Seal between a motor's brake housing and the cast cap over its encoder. Datum: motor axis, y up, seen from behind.
- Housing side: a flat face, whose edge is 39.5 from the axis on the flat sides and 38.6 at the hollow corners.
- Cap side: a rim whose inner edge is a circle of 70.4, widened by bays 29 wide that reach 37.5 from the axis at left, right and bottom, corners R2.5. There is none at the top.
- The outside of the cap is 40 from the axis at the bays, and 38 to 39 at its hollow corners. Round the screw heads at 60°, 150°, 240° and 330° it is notched, to 37.1 from the axis.
- Hard pads hold the two faces 1.2 apart.
- Keep clear of screw heads and pads, up to 7 across, every 30° from 30° except on the axes, at a radius of 41.5.
- IP67, oil mist, up to about 100 °C.
- 6,000 a year.

Both faces are flat and the gap is fixed, so a flat ring cut from nitrile sheet is enough; nitrile stands the oil. A steel-rule die cuts the whole outline in one stroke.

The sheet is 1.5 thick. In the 1.2 gap it is squeezed by 0.3, or 20 %.

The strip is 3.4 wide and follows the rim's inner edge, with 1.7 on each side of it. So 1.7 is clamped under the wall, which is only 2.5 thick at the bays and 1.9 at the notches. At the bays the outer edge stays 0.8 inside the cap's outside and 0.3 inside the housing's edge; at the notches it has 0.2 to spare. The other half lies on the housing face alone. At the screws the strip keeps about 1 mm clear of the heads. Two tabs, 6 long, reach almost to the cap's outside at left and right. They stand 0.4 out past the housing's edge, which does no harm, as the seal lies further in.

The model, in build123d:

```python
"""Cover gasket."""

from build123d import *

BODY = 80
COVER_WALL = 2.5
ROOM_D = 70.4
BAY_W = 29
GASKET_T, GASKET_W, GASKET_TAB_W, GASKET_TAB_AT = 1.5, 3.4, 6, 6
HALF = BODY / 2


def cover_room(grown=0):
    """The cover's inside at its rim: round, with a bay in each flat side but the top, which carries the socket."""
    reach, half = HALF - COVER_WALL + grown, BAY_W / 2 + grown
    with BuildSketch(mode=Mode.PRIVATE) as room:
        Circle(ROOM_D / 2 + grown)
        RectangleRounded(2 * reach, 2 * half, 2.5 + grown)
        with Locations((0, -reach / 2)):
            RectangleRounded(2 * half, reach, 2.5 + grown)
    return room.sketch


with BuildPart() as gasket:
    with BuildSketch():
        add(cover_room(GASKET_W / 2))
        with PolarLocations(0, 2), Locations((HALF - GASKET_W / 2 - 0.1, GASKET_TAB_AT)):
            RectangleRounded(GASKET_W, GASKET_TAB_W, 0.5)
        add(cover_room(-GASKET_W / 2), mode=Mode.SUBTRACT)
    extrude(amount=GASKET_T)

result = gasket.part
```
